Two screw wells show on the outside of a toy robot's left thigh, and a cover must hide them and dress the leg. Positions are from the hip axle and the thigh's middle plane. The flat to be covered lies 11.55 mm out at 23 mm below the axle and leans outward by 1 in 10 going down; the shin's round knee disc begins 42 mm below. The wells are 4.8 mm across at their floors, 2.6 mm out, and widen by 0.8° a side; they sit 17 mm down and 5 mm back, and 31 mm down and 1 mm back. Between them, 5 mm ahead and 23 mm down, an opening 6.1 mm long and 4.9 mm high ends in ledges 5.5 mm out. A child must not be able to pull the cover off, and the line fits it by hand without tools. 200,000 are made a year.

Pushing on by hand and never coming off again calls for snap hooks with square ledges. Two hooks, 4.8 mm wide and 1 mm thick, pass the opening and catch its ledges by 0.4 mm each. Over their 6.4 mm of length that bends them by a strain of 1.5 x 1 x 0.4 / 6.4² = 1.5%, which ABS stands once. A repairer prises the cover off and fits a new one.

Two hollow pegs fill the mouths of the screw wells with 0.1 mm of play. They place the cover and keep it from turning, so the hooks only have to hold.

The plate is 3 mm thick, about 27 mm long and 41 mm high, and ends 3 mm above the knee disc. Its back slopes with the thigh, and a broad bevel thins the rim to 1.2 mm, which gives a fingernail little hold. Three slanting grooves, 0.5 mm deep, are for looks. It is injection moulded, parted on its sloping back, with two slides for the barbs.

The model, in CadQuery:

```python
"""Left thigh plate.

x is outward from the thigh's middle plane, y backward from the hip axle, and z upward from the ground; the axle lies at z = 142.
"""

import math
import cadquery as cq

SIDES = (1, -1)
RIB = 1.2
PIN_DRAFT = 0.8
SLIP = 0.1
SCREW_WELL, SCREW_SEAT = 4.8, 2.6
HOOK_T, BARB, BARB_NOSE = 1, 0.45, 1.8
THIGH_END = 94.5
THIGH_SIDE, THIGH_FLARE = 14, 0.1  # the outer face at the knee end, and its slope
THIGH_SCREWS = [(5, 125), (1, 111)]
PLATE = [(-12.5, 144), (7, 144), (10.5, 139), (7, 109), (2, 104.3), (-6, 103), (-13, 104.5), (-17, 110), (-14, 134)]
PLATE_T, PLATE_BEVEL, PLATE_RIBS, PLATE_RIB = 3, 1.6, [(-5.5, 110.5), (-5.5, 116), (-5.5, 121.5)], (11, 1.8, 25, 0.5)  # long, wide, angle, deep
PLATE_CATCH, PLATE_HOOKS, PLATE_CATCH_H = (-5, 119), (6, 4.8), 5.5  # over both hooks, wide


def slope(angle):
    return math.tan(math.radians(angle))


def grown(outline, by):
    """The outline with each side moved out."""
    points = [cq.Vector(*p) for p in outline]
    way = math.copysign(1, sum(a.cross(b).z for a, b in zip(points, points[1:] + points[:1])))
    out = [(b - a).normalized().cross(cq.Vector(0, 0, way)) for a, b in zip(points, points[1:] + points[:1])]
    return [(p + (m + n) * (by / (1 + m.dot(n)))).toTuple()[:2] for p, m, n in zip(points, out[-1:] + out, out)]


def ring(points, corner):
    """A closed outline through the points, each corner rounded over the given length."""
    count = len(points)

    def toward(k, other):
        way = points[other % count] - points[k]
        return points[k] + way * min(corner / way.Length, 0.4)

    edges = []
    for k in range(count):
        edges.append(cq.Edge.makeBezier([toward(k, k - 1), points[k], toward(k, k + 1)]))
        edges.append(cq.Edge.makeLine(toward(k, k + 1), toward((k + 1) % count, k)))
    return cq.Wire.assembleEdges(edges)


def peg(at, d, h0, h1, draft=0):
    """A round of diameter d at h0 that widens toward h1."""
    length = abs(h1 - h0)
    return cq.Workplane(obj=cq.Solid.makeCone(
        d / 2, d / 2 + length * slope(draft), length, cq.Vector(h0, *at), cq.Vector(math.copysign(1, h1 - h0), 0, 0)))


def hook(span, catch, root):
    """The outline (across, along) of a snap hook whose outer face lies at span / 2; it hangs from root down past catch."""
    out, tip = span / 2, catch - BARB_NOSE
    return [(out - HOOK_T - abs(root - tip) * slope(PIN_DRAFT), root), (out - HOOK_T, tip), (out - 0.2, tip), (out + BARB, catch - 0.4),
            (out + BARB, catch - SLIP / 2), (out, catch - SLIP / 2), (out, root)]


def thigh_side(z):
    return THIGH_SIDE - (z - THIGH_END) * THIGH_FLARE


def make_left_thigh_plate():
    """Covers the thigh's screws; its pegs lie in the screw wells, and two hooks hold it."""
    long, wide, angle, deep = PLATE_RIB
    plate = cq.Workplane(obj=cq.Solid.makeLoft(
        [ring([cq.Vector(thigh_side(z) + h, y, z) for y, z in grown(PLATE, -inset)], 2.5)
         for h, inset in ((0, 0), (1.2, 0.2), (PLATE_T, PLATE_BEVEL))], True))

    for y, z in PLATE_RIBS:
        face = cq.Plane(origin=(thigh_side(z) + PLATE_T - deep, y, z), xDir=(0, 1, 0), normal=(1, 0, THIGH_FLARE))
        plate = plate.cut(cq.Workplane(face).slot2D(long, wide, angle).extrude(1, taper=-15))

    for at in THIGH_SCREWS:
        tip = thigh_side(at[1]) - 3.5
        well = SCREW_WELL + 2 * (tip - SCREW_SEAT) * slope(PIN_DRAFT)
        plate = plate.union(peg(at, well - SLIP, tip, thigh_side(at[1]) + 1, PIN_DRAFT))
        plate = plate.cut(peg(at, well - 2 * RIB, thigh_side(at[1]) + 0.5, tip - 1, PIN_DRAFT))

    (y, z), (span, width) = PLATE_CATCH, PLATE_HOOKS
    for side in SIDES:
        outline = [(h, side * u) for u, h in hook(span, PLATE_CATCH_H, thigh_side(z) + 1)]
        plate = plate.union(cq.Workplane("XY", origin=(0, y, z - width / 2)).polyline(outline).close().extrude(width))
    return plate


result = make_left_thigh_plate()
```
